- Upper part of a fireplace heater's surround: hides the top of the masonry opening and lets the fan's warm air out.
- Datum: heater's middle, hearth, back plane of the plate.
- Opening: top edge at 620 mm, sides at 400 mm.
- Warm air arrives through a gap 452 mm wide, centred, between heights 552 and 575.
- Door top at 510. The left surround piece ends at height 514 and reaches 460 to the left. The right one starts at 358 and rises to 640. Both are 23 mm thick.
- Two flat brackets carry it, each with two M6 screws, at 170 and 200 mm on both sides of the middle, height 603.
- The brackets hook on screws at 236 mm each side, height 566. A spanner must reach these from the front with the plate in place.
- Load: its own weight. Hot air, painted.
- Yearly need: 2,000.

One slot does two jobs here. The air gap is 452 wide, but the hook screws sit at 236, so I make the slot 496 long and 29 high, from 553 to 582. The air gets out and a spanner gets in.

The plate runs from 460 on the left to 355 on the right and from 517 to 640 high, which leaves 3 mm seams and covers the opening's top by 20. It is a sand-cast iron shell, 23 deep with 6 mm walls, open at the back and drafted 1.5 degrees. Walls round the slot keep most of the warm air out of the hollows. To the left the slot runs on as a blind recess 11 deep, as far as 428, with 6 mm of iron behind it.

Four 16 mm bosses are drilled 15 deep and tapped M6 for 12 of that, so no hole shows in front.

The model, in CadQuery:

```python
"""Top faceplate."""

from math import radians, tan
import cadquery as cq

SIDES = (-1, 1)
RIGHT = (1, 0, 0)
REAR = (0, 1, 0)
M6 = 6
FACE_T, WALL, DRAFT, EDGE_R, CORE_R = 23, 6, 1.5, 5, 3
OUTER_X = 460
JOINT_X = 358
SEAM = 3
CROWN_Z = 640
FRIEZE_Z = 517
TOP_FACE = (-OUTER_X, JOINT_X - SEAM, FRIEZE_Z, CROWN_Z)
VENT_X = 248
RECESS_X = 428
RECESS_DEPTH = 11
TOP_VENT = (553, 582)
TOP_RECESS = (-RECESS_X, 0)
BOSS_D, THREAD_L = 16, 12
HANGER_X, HANGER_Z, HANGER_HOLES = 236, 566, [(-36, 37), (-66, 37)]
TOP_BOSSES = [(s * (HANGER_X + dx), HANGER_Z + dz) for s in SIDES for dx, dz in HANGER_HOLES]


def patch(u0, u1, v0, v1, radius):
    """A rectangle between four edges."""
    return (
        cq.Sketch()
        .push([((u0 + u1) / 2, (v0 + v1) / 2)])
        .rect(abs(u1 - u0), abs(v1 - v0))
        .reset()
        .vertices()
        .fillet(radius)
        .reset()
    )


def drafted(edges, depth, radius, plane=cq.Plane.named("XZ")):
    """A block with draft and round edges, standing on a plane: a casting's body, or the sand that hollows it."""
    return (
        cq.Workplane(plane)
        .placeSketch(patch(*edges, radius + 1))
        .extrude(depth, taper=DRAFT)
        .faces(cq.selectors.DirectionMinMaxSelector(plane.zDir))
        .edges()
        .fillet(radius)
    )


def opening(edges, depth, radius):
    """The sand that forms a hole in a casting; it widens toward the front."""
    return cq.Workplane("XZ").placeSketch(patch(*edges, radius)).extrude(depth, taper=-DRAFT)


def faceplate(edges, hollows, bosses):
    """An iron shell, open at the back, with bosses for its brackets."""
    floor = FACE_T - WALL
    casting = drafted(edges, FACE_T, EDGE_R)
    for hollow in hollows:
        casting = casting.cut(drafted(hollow, floor, CORE_R))
    casting = casting.union(
        cq.Workplane("XZ").pushPoints(bosses).circle(BOSS_D / 2).extrude(floor, taper=-DRAFT)
    )
    return (
        casting.edges("%CIRCLE")
        .filter(lambda edge: abs(edge.Center().y + floor) < 0.01 and edge.radius() > BOSS_D / 2)
        .fillet(CORE_R)
    )


def inside(edges, by=WALL):
    return [edge + by * way for edge, way in zip(edges, (1, -1, 1, -1))]


def vented(shell, vent, recess):
    """Cuts the long air slot, which runs on at one end as a blind recess."""
    grow = FACE_T * tan(radians(DRAFT))
    front = cq.Plane((0, -FACE_T, 0), RIGHT, REAR)
    casting = shell.cut(opening((-VENT_X, VENT_X, *vent), FACE_T, CORE_R + 1)).cut(
        drafted((*recess, -vent[1] - grow, -vent[0] + grow), RECESS_DEPTH, CORE_R, front)
    )
    rim = casting.faces("<Y").val().innerWires()[0]
    return casting.newObject(rim.Edges()).fillet(CORE_R)


left, right, bottom, top = inside(TOP_FACE)
hollows = [(left, right, TOP_VENT[1] + WALL, top), (left, right, bottom, TOP_VENT[0] - WALL),
           (VENT_X + WALL, right, *TOP_VENT), (left, -RECESS_X - WALL, *TOP_VENT)]

result = (
    vented(faceplate(TOP_FACE, hollows, TOP_BOSSES), TOP_VENT, TOP_RECESS)
    .cut(drafted((-RECESS_X, -VENT_X - WALL, *TOP_VENT), FACE_T - RECESS_DEPTH - WALL, CORE_R))
    .cut(cq.Workplane("XZ").pushPoints(TOP_BOSSES).circle(M6 / 2).extrude(THREAD_L + 3))
)
```
